- Rear plate of a humanoid's torso. Datum midway between the hip roll axes; x across, y rearward, z up, in mm.
- Hip pivots: Ø7.7 journals at x ±16.5, z 0, usable from y 20 to 22.3. They turn with the hips.
- Two lead plugs per hip face rearward, 16.5 outboard of the pivot and 5.3 above and below it. They swing with the leg, 45° up and 15° down, and their leads must pass freely.
- Cross-bridge: face at y 20, flat over x ±17, z 24.3 to 33; M2 threads at x ±8, z 29.3.
- Shoulder drives: outer faces at x ±51, M2 threads at y 14, z 78.5 and 94.5. From y 10.5 forward the middle of these faces is raised by 3.
- Controller behind: M2 screws at x ±41.5, z 59.5 and 91.5, threads here.
- Battery tray: front wall at y 30, M2 screws from behind at x ±7.5, z −4 and x ±13.5, z 27.5.
- A backward fall pushes the tray forward with about 0.7 kN.
- 500 a year, dry rooms.

With a leg spread 45°, its upper plug moves to about x 24, z 15. A straight-sided plate would foul the leads there, so this one is necked to about 34 mm just above the hips. It widens again to 93 mm to carry the controller's lower nuts.

The rest follows from where the screws are. It is a flat plate of 1.5 mm 5052-H32, laser-cut, with a flange folded forward on each side to reach the shoulder drives. Plain 8 mm eyes run on the hip journals.

The controller's threads are clinch nuts. The tray's are clinched standoffs, 10 mm long, which set its front wall at y 30. All eight use the same 4.2 mm seat, whose centre needs 4.8 mm to any cut edge. The upper standoffs have only 4.7 to the bridge screws' holes: they, and the tray's upper screws with them, must move out to x ±13.7, which gives 4.9. A fall pushes the standoffs forward, out of their seats. The upper pair bears on the bridge in front of the plate; the lower pair holds by its clinch alone, which is to be tested.

The part in build123d (millimetres):

```python
"""Back."""

from build123d import *

T = 1.5
BEND_R = T  # every inner radius is one thickness
M2_CLEAR = 2.2
CLINCH_D = 4.2  # the seat of a self-clinching nut, M2 or M3; its centre needs 4.8 or more to a cut edge; the upper standoffs miss this, with 4.7 to the bridge screws' holes
CORNER = 2.0
CUT = Mode.SUBTRACT
FLANGE = 16
CROWN_TAIL = 32.5
END_X, END_Y = 8, 36  # M2 nuts across the tail
HORN_FACE = 21
FORK = 20.5
SPAN = FLANGE + 0.1  # half the inner width of a frame that slips over a servo's flanges
EYE_D = 8
GRID = 8
HIP_X = 16.5
SHOULDER_Y, SHOULDER_Z, SHOULDER_X = -22, 86.5, 35
BACK_Y = 2 * FORK - HORN_FACE
BRIDGE_SCREW_Z = 29.3
HIP_RELIEF = 16  # the back's neck: the hip's leads pass 3.5 from its edge with the leg spread
BACK_HALF = 46.5  # the back's flanks, beside the controller's nuts
TRAY_SCREWS = [(s * x, z) for x, z in ((7.5, -4), (13.5, 27.5)) for s in (-1, 1)]
CASE_Z = 74.5
CASE_EARS = [(s * 41.5, v) for s in (-1, 1) for v in (-15, 17)]
BACK_NUTS = [(x, CASE_Z + v) for x, v in CASE_EARS]


def outline(*corners, mode=Mode.ADD):
    """A polygon in the open sketch; a corner (x, y, r) is rounded."""
    face = Face(Wire.make_polygon([c[:2] for c in corners]))
    for x, y, r in (c for c in corners if len(c) == 3):
        face = face.fillet_2d(r, [face.vertices().sort_by_distance((x, y, 0))[0]])
    add(face, mode=mode)


def flipped(corners, side):
    return [(side * c[0], *c[1:]) for c in corners]


def symmetric(*corners):
    """The right half of an outline, and its mirror image."""
    return [*corners, *flipped(corners, -1)[::-1]]


def paired(*places):
    return [(s * x, y) for x, y in places for s in (-1, 1)]


def holes(d, places):
    with Locations(*places):
        Circle(d / 2, mode=CUT)


def fold(plane, start, end, angle=90, t=T):
    """Bends the panel on plane up along an edge (metal to its left); gives the flange's plane, y away from the bend."""
    a, b, up = plane.from_local_coords(start), plane.from_local_coords(end), plane.z_dir
    along = (b - a).normalized()
    axis = Axis(a + up * 2 * t, -along) if angle > 0 else Axis(a - up * t, along)
    revolve(Face(Wire.make_polygon([a, b, b + up * t, a + up * t])), axis, abs(angle))
    root = a - along * (a - plane.origin).dot(along)
    return Plane(axis.position + (root - axis.position).rotate(Axis((0, 0, 0), axis.direction), abs(angle)),
                 x_dir=-along, z_dir=up.rotate(Axis((0, 0, 0), axis.direction), abs(angle)))


def both_bends(plane, half, span, angle=90, t=T):
    """Bends both long edges of a web; gives the planes of the flanges at -half and +half."""
    return fold(plane, (-half, span[1]), (-half, span[0]), angle, t), fold(plane, (half, span[0]), (half, span[1]), angle, t)


def upright(y):
    """A sheet across the robot, from y toward the front."""
    return Plane.XZ.offset(-y)


flank, span = SHOULDER_X + SPAN, (SHOULDER_Z - 11.5, SHOULDER_Z + 11.5)
half, tail = flank - BEND_R, SHOULDER_Y + CROWN_TAIL + 0.5
with BuildPart() as back:
    with BuildSketch(upright(BACK_Y + T)):
        outline(*symmetric((24.3, -10.7, 3), (27.5, -5.2, 3), (27.5, 4.5, 3), (HIP_RELIEF, HIP_RELIEF, 3), (BACK_HALF, BACK_HALF, 6), (BACK_HALF, 66, 6),
                           (half, span[0]), (half, span[1]), (16, span[1], CORNER), (13, span[1] - 5, CORNER)))
        holes(EYE_D, paired((HIP_X, 0)))
        holes(M2_CLEAR, paired((GRID, BRIDGE_SCREW_Z)))
        holes(CLINCH_D, BACK_NUTS + TRAY_SCREWS)
    with BuildSketch(Plane.YZ.offset(flank), Plane.YZ.offset(-flank - T)):
        outline((BACK_Y - BEND_R, span[0]), (BACK_Y - BEND_R, span[1]), (tail, span[1], CORNER), (tail, span[0], CORNER))
        holes(M2_CLEAR, [(SHOULDER_Y + END_Y, SHOULDER_Z + v) for v in (-END_X, END_X)])
    extrude(amount=T)
    both_bends(upright(BACK_Y + T), half, span)

result = back.part
```
